When guests come, our table is pulled apart and a loose board is laid in the opening. Please design that board; we make 60 a year.

Take the middle of its underside as datum, with x along the split. The two table halves are 24 mm thick and 1,290 mm wide at the split. Their ends carry a moulding of a 5 mm nose and a cove, 17 mm wide in all, which must run on unbroken. The opening is 664 mm at most.

Dowels join each edge at x = ±170 and ±510, mid-thickness: two stand 20 mm out of the half and two out of the board. They need holes 10 mm in diameter and 22 deep. The board rests on slides at x = ±335, level with the halves' undersides. Catch plates sit 25 mm in from each joint at x = ±425, on 4 × 16 screws 30 mm apart.

It must add at least 500 mm, carry 750 N and be light enough for one person, say 15 kg.

Width comes first. The opening is 664 mm and dowels stand 20 mm out at both joints, so anything up to 624 mm can be lowered in. I take 560 mm, which leaves 32 mm at each side between a dowel's tip and the edge facing it.

The board is edge-glued walnut, 24 mm thick to lie flush, with the grain along the split so that it spans the slides. 750 N in the middle gives 750 × 0.67 / 4 = 126 Nm, about 2 MPa if the full width shares it. It weighs about 11 kg.

It is routed on both faces. Only the short ends are moulded; the long edges stay square to close against the halves. All eight dowel holes are alike, drilled in a jig: half take glued dowels and half receive those of the table. The catch-screw pilots are 15 mm deep, so 9 mm of wood remains above them.

CAD program (FreeCAD, mm):

```python
"""Insert. Edge-glued boards, grain along the split. Origin: middle of the underside."""

import math

import FreeCAD as App
import Part
from FreeCAD import Vector

TOP_T = 24
TOP_X = 645
RIM_W, NOSE_R, COVE_SLOPE = 17, 5, 25
INSERT_W = 560
PIN_XS = (170, 510)
PIN_D = 10
PIN_HOLE_DEPTH = 22
CATCH_X = 425
CATCH_Y = 25
CATCH_PLATE = (44, 20, 2)
CATCH_SCREW_PITCH = 30
CATCH_HOLES = [(side * CATCH_SCREW_PITCH / 2, 0) for side in (-1, 1)]
HINGE_SCREW = (4, 16)
PILOT = {3: 2.1, 4: 2.8, 5: 3.5, 10: 7}
CATCH_SCREW_AT = [(side * CATCH_X + x, CATCH_Y) for side in (-1, 1) for x, _ in CATCH_HOLES]


def pilot_depth(screw, through):
    """A pilot hole ends 1 beyond the tip of a screw that has passed through so much."""
    return screw[1] - through + 1


def nose_point(radius, angle):
    """A point on the moulding's nose, at an angle in degrees from the horizontal."""
    a = math.radians(angle)
    return Vector(radius - NOSE_R + NOSE_R * math.cos(a), 0, NOSE_R + NOSE_R * math.sin(a))


def rim_section(radius):
    """The moulding's section, from the underside round the nose and up the cove."""
    nose_end = 90 - COVE_SLOPE
    origin = Vector(0, 0, 0)
    nose_start = Vector(radius - NOSE_R, 0, 0)
    cove_start = nose_point(radius, nose_end)
    cove_end = Vector(radius - RIM_W, 0, TOP_T)
    top_middle = Vector(0, 0, TOP_T)

    # The cove leaves the nose tangentially, so its centre is on the nose's radius produced
    a = math.radians(nose_end)
    outward = Vector(math.cos(a), 0, math.sin(a))
    chord = cove_end - cove_start
    cove_r = chord.Length**2 / (2 * chord.dot(outward))
    cove_centre = cove_start + outward * cove_r
    to_middle = (cove_start + cove_end) * 0.5 - cove_centre
    cove_middle = cove_centre + to_middle * (cove_r / to_middle.Length)

    edges = [
        Part.LineSegment(origin, nose_start).toShape(),
        Part.Arc(nose_start, nose_point(radius, (nose_end - 90) / 2), cove_start).toShape(),
        Part.Arc(cove_start, cove_middle, cove_end).toShape(),
        Part.LineSegment(cove_end, top_middle).toShape(),
        Part.LineSegment(top_middle, origin).toShape(),
    ]
    return Part.Face(Part.Wire(edges))


section = rim_section(TOP_X).translated(Vector(0, -INSERT_W / 2, 0))
half = section.extrude(Vector(0, INSERT_W, 0))
panel = half.fuse(half.mirror(Vector(0, 0, 0), Vector(1, 0, 0))).removeSplitter()

# Holes along the front long edge, repeated along the rear one
catch_pilots = Part.makeCompound([
    Part.makeCylinder(
        PILOT[HINGE_SCREW[0]] / 2,
        pilot_depth(HINGE_SCREW, CATCH_PLATE[2]),
        Vector(x, y - INSERT_W / 2, 0),
    )
    for x, y in CATCH_SCREW_AT
])
pin_holes = Part.makeCompound([
    Part.makeCylinder(
        PIN_D / 2,
        PIN_HOLE_DEPTH,
        Vector(side * x, -INSERT_W / 2, TOP_T / 2),
        Vector(0, 1, 0),
    )
    for side in (-1, 1)
    for x in PIN_XS
])
for holes in (catch_pilots, pin_holes):
    panel = panel.cut(holes).cut(holes.mirror(Vector(0, 0, 0), Vector(0, 1, 0)))

result = panel
Part.show(result)
```
